Design the sheet from which a servo motor's stator core is stacked: 120 alike make a core 60 mm long, or 2.4 million a year.

- Rotor: 35 mm across, eight poles, up to 5000 rpm, so the field alternates at up to 333 Hz.
- Winding: twelve coils, one to a tooth, of 40 turns of 0.75 mm wire. The winding needle needs a lane 2.2 mm wide.
- Frame: aluminium, bore 72 mm, fitted at 150 °C. The core must stay tight when 80 K warm.
- A 3 mm dowel at the bottom stands 1 mm into that bore.
- End insulators: a 1.5 mm peg on each tooth's centreline, 33.2 mm from the axis. One tooth points straight down.

A progressive die suits millions of sheets. The strip is M400-50A, 0.5 mm thick as the count asks, coated with varnish that bonds the stack, so no welds join the sheets electrically.

The bore is 36 mm, which leaves 0.5 mm to the rotor. The teeth are 5.4 mm wide with parallel flanks, so their flux density stays even. Each tooth's flux parts to both sides, but not always evenly: with three teeth to a pair of poles, the ring behind the slots carries up to 1/√3 of a tooth's peak flux. So it needs 0.58 of that width, 3.1 mm; it has 3.3 at its thinnest beside the slots. The mouths are 2.2 mm, just the needle's lane, and the shoes beside them spread the flux.

The outside is 72.1 mm. Of that 0.1 mm of interference about 0.03 is left when the motor is 80 K warm.

The dowel's notch is 3.1 mm wide, and the peg holes are 1.6 mm. Slot floors have R1 corners.

The model, in build123d:

```python
"""Lamination."""

from math import cos, radians, tan
from build123d import *

SEAM = 0.3
STATOR_D = 72
PIN_NOTCH = (3.1, 1.1)
SLOTS = 12
SHEET_T = 0.5
STATOR_BORE = 36
SLOT_HALF = 180 / SLOTS
SHRINK_FIT = 0.1  # the frame goes on at 150 C; 0.03 is left when the motor is 80 K warm, which holds over 200 N m
TOOTH, SLOT_MOUTH, SHOE_FROM, SHOE_TO, SLOT_FLOOR, SLOT_R = 5.4, 2.2, 18.8, 19.8, 32.4, 1
PEG_RADIUS = 33.2
PEG_HOLE = 1.6


def lean(depth, angle):
    return depth * tan(radians(angle))


def flank(y, inset=0.0):
    """Half the width of a slot that is centred on the y axis."""
    return lean(y, SLOT_HALF) - (TOOTH / 2 + inset) / cos(radians(SLOT_HALF))


SLOT_SIDE = [(SLOT_MOUTH / 2, STATOR_BORE / 2 - 1), (SLOT_MOUTH / 2, SHOE_FROM), (flank(SHOE_TO), SHOE_TO), (flank(SLOT_FLOOR), SLOT_FLOOR)]


def mirrored(side):
    return [*side, *[(-x, y) for x, y in side[::-1] if x]]


def slot_outline():
    with BuildSketch() as slot:
        Polygon(*mirrored(SLOT_SIDE), align=None)
        fillet(slot.vertices().group_by(Axis.Y)[-1], SLOT_R)
    return slot.sketch


with BuildPart() as lamination:
    with BuildSketch():
        Circle((STATOR_D + SHRINK_FIT) / 2)
        Circle(STATOR_BORE / 2, mode=Mode.SUBTRACT)
        with PolarLocations(0, SLOTS, SLOT_HALF):
            add(slot_outline(), mode=Mode.SUBTRACT)
        with PolarLocations(PEG_RADIUS, SLOTS):
            Circle(PEG_HOLE / 2, mode=Mode.SUBTRACT)
        with Locations((0, -STATOR_D / 2)):
            RectangleRounded(PIN_NOTCH[0], 2 * PIN_NOTCH[1], SEAM, mode=Mode.SUBTRACT)
    extrude(amount=SHEET_T)

result = lamination.part
```
